Closing the underside of a small servo, this piece also backs up a circuit board and traps a rubber lead grommet in the case wall above. All heights are taken down from the seam: the 40.8 × 20.2 mm case has an opening there of 38.1 × 17.5 mm, with corner bosses whose faces lie 2.0 mm from four screw axes on 36.4 × 15.8 mm. The board's underside is at 1.9 mm, solder tails reach 2.5 mm, and an 8 mm square foam pad, 1.8 mm thick when free, must be squeezed under the board by roughly a quarter. The 2 mm screws have heads 3.8 mm across and 1.7 mm high, which seat at 2.6 mm and may not stand below the underside; the servo's height of 35.6 mm, 31.3 mm of it above the seam, leaves this piece 4.3 mm below the seam. Yearly need is 30,000, for use at –10 to +50 °C.

The depth is set by the pad and the solder tails. A floor face 3.2 mm below the seam leaves 1.3 mm for the pad, a squeeze of 28%, and keeps the tails 0.7 mm clear. With a 1.1 mm floor the piece reaches 4.3 mm below the seam, which is all it has; with the lips that rise into the case it is 5.1 mm high overall.

I mould it in PA6-GF30, which stays stiff at this thickness. The tray walls have 1.5° of draft.

The four corners are notched 1.7 mm high for the screw heads, with 0.1 mm of room on each head's inner sides. That leaves 2.6 mm of solid plastic under the heads to take the clamping load.

Location comes from four short lips, 0.8 mm high, which curve round the corner bosses with 0.1 mm of play. The straight edges between them stay flat, so the end wall's edge can press on the grommet. The lower outside edge is rounded to 1.2 mm.

CAD program (CadQuery, mm):

```python
"""Bottom cover. Heights here run up from its underside at z = 0; the seam is at z = LOWER_SEAM."""

import math
import cadquery as cq

LENGTH = 40.8
WIDTH = 20.2
CORNER = 1.6
LOWER_SEAM = 4.3
UPPER_SEAM = 19.0
DRAFT, COVER_DRAFT = 0.5, 1.5
LEAN = (UPPER_SEAM - LOWER_SEAM) * math.tan(math.radians(DRAFT))  # how far the middle case narrows, a side
SCREW_PITCH, HEAD_NOTCH, HEAD_Z, BOTTOM_EDGE = (36.4, 15.8), 2.0, 1.7, 1.2
WALL = 1.2
FLOOR = 1.1
LEAD_IN = 0.3
EASY_PLAY = 0.1
INSIDE_R = 0.3
BOTTOM_LIP = 0.8
SCREW_HOLE = 2.2
MIDDLE_BOSS = 2.0
BOTTOM_BOSS = 2.9


def level(z):
    return cq.Workplane("XY", origin=(0, 0, z))


def downward(z):
    return cq.Workplane(cq.Plane(origin=(0, 0, z), xDir=(1, 0, 0), normal=(0, 0, -1)))


SCREW_PLACES = [(i * SCREW_PITCH[0] / 2, j * SCREW_PITCH[1] / 2) for i in (-1, 1) for j in (-1, 1)]


def footprint():
    return cq.Sketch().rect(LENGTH, WIDTH).vertices().fillet(CORNER).reset()


def corners(reach):
    """Four squares that cover the case's corners, rounded about the screws."""
    centres = [(x + math.copysign(reach, x), y + math.copysign(reach, y)) for x, y in SCREW_PLACES]
    return cq.Sketch().push(centres).rect(4 * reach, 4 * reach).reset().vertices().fillet(reach).reset()


def room(inset, boss):
    """The inside of a case moulding, between its four corner bosses."""
    return (
        cq.Sketch()
        .rect(LENGTH - 2 * inset, WIDTH - 2 * inset)
        .face(corners(boss), mode="s")
        .reset()
        .vertices(">X or <X or >Y or <Y")
        .fillet(2 * INSIDE_R)
        .reset()
    )


cover = (
    downward(LOWER_SEAM)
    .placeSketch(footprint())
    .extrude(LOWER_SEAM, taper=COVER_DRAFT)
    .faces("<Z")
    .edges()
    .fillet(BOTTOM_EDGE)
    .cut(level(0).placeSketch(corners(HEAD_NOTCH)).extrude(HEAD_Z))
)

# Tray for the board, and four lips that enter the middle case round its corner bosses
tray = (
    downward(LOWER_SEAM)
    .placeSketch(room(WALL + LEAN, BOTTOM_BOSS))
    .extrude(LOWER_SEAM - FLOOR, taper=COVER_DRAFT)
    .faces("<Z")
    .edges()
    .fillet(INSIDE_R)
)
lips = (
    level(LOWER_SEAM)
    .placeSketch(room(WALL + LEAN + EASY_PLAY, MIDDLE_BOSS + EASY_PLAY))
    .extrude(BOTTOM_LIP)
    .intersect(level(LOWER_SEAM).placeSketch(corners(BOTTOM_BOSS)).extrude(BOTTOM_LIP))
)
cover = cover.cut(tray).union(lips).faces(">Z").edges().chamfer(LEAD_IN / 2)
cover = cover.cut(level(0).pushPoints(SCREW_PLACES).circle(SCREW_HOLE / 2).extrude(LOWER_SEAM))

result = cover
```
